The arm that carries an underwater vehicle's tail thruster is heavy in water, and we want a float on it. It should lift at least 0.25 kg net in sea water of 1.028 kg/L.

The arm is a straight bar, 22 mm wide and 30 high, leaning up about 6° toward the stern. 125 mm of its length is free for this float, on top of the bar. Water flows along it toward the thruster close behind, so it should disturb the flow as little as it can.

It must keep its lift down to 2,000 m and through repeated dives. We need one a year. No screws may go into the arm.

Most light foams crush long before 20 MPa. I use epoxy syntactic foam of 385 kg/m³, rated for 2,000 m of service. Each litre of it lifts 1.028 - 0.385 = 0.64 kg, so the float needs 0.39 L.

A round body 76 across and 120 long, its ends rounded with a 35 mm radius, holds about 0.43 L after its groove is cut. That lifts 0.28 kg. The large end radii leave almost no flat face to the flow, and the length keeps 5 mm of the free space.

Underneath, a groove 22.2 wide and 8 deep runs along the straight part and into the rounded ends. The float sits astride the arm in it, so it can't roll off, and adhesive holds it without any screw.

For a single piece, turning from a billet is quickest. The groove is cut afterwards.

The part in FreeCAD (millimetres):

```python
"""Fore float, about its middle: z runs along the arm and y points up from it, so the groove is on the -y side."""

import FreeCAD as App
import Part
from FreeCAD import Vector

ARM_W = 22
ARM_FLOATS = {"Fore float": (2575, 76, 120), "Aft float": (2700, 66, 120)}  # station, diameter, length


def arm_float_blank(name):
    _, d, long = ARM_FLOATS[name]
    return d / 2, long, d / 2 - 3  # radius, length, radius of its ends


ARM_FLOAT_SEAT = 8  # so deep it sits astride the arm
name = "Fore float"

r, long, corner = arm_float_blank(name)
body = Part.makeCylinder(r, long, Vector(0, 0, -long / 2))
body = body.makeFillet(corner, [e for e in body.Edges if isinstance(e.Curve, Part.Circle)])
groove_w = ARM_W + 0.2
groove = Part.makeBox(groove_w, 20, long, Vector(-groove_w / 2, -r + ARM_FLOAT_SEAT - 20, -long / 2))
body = body.cut(groove)

result = body
Part.show(result)
```
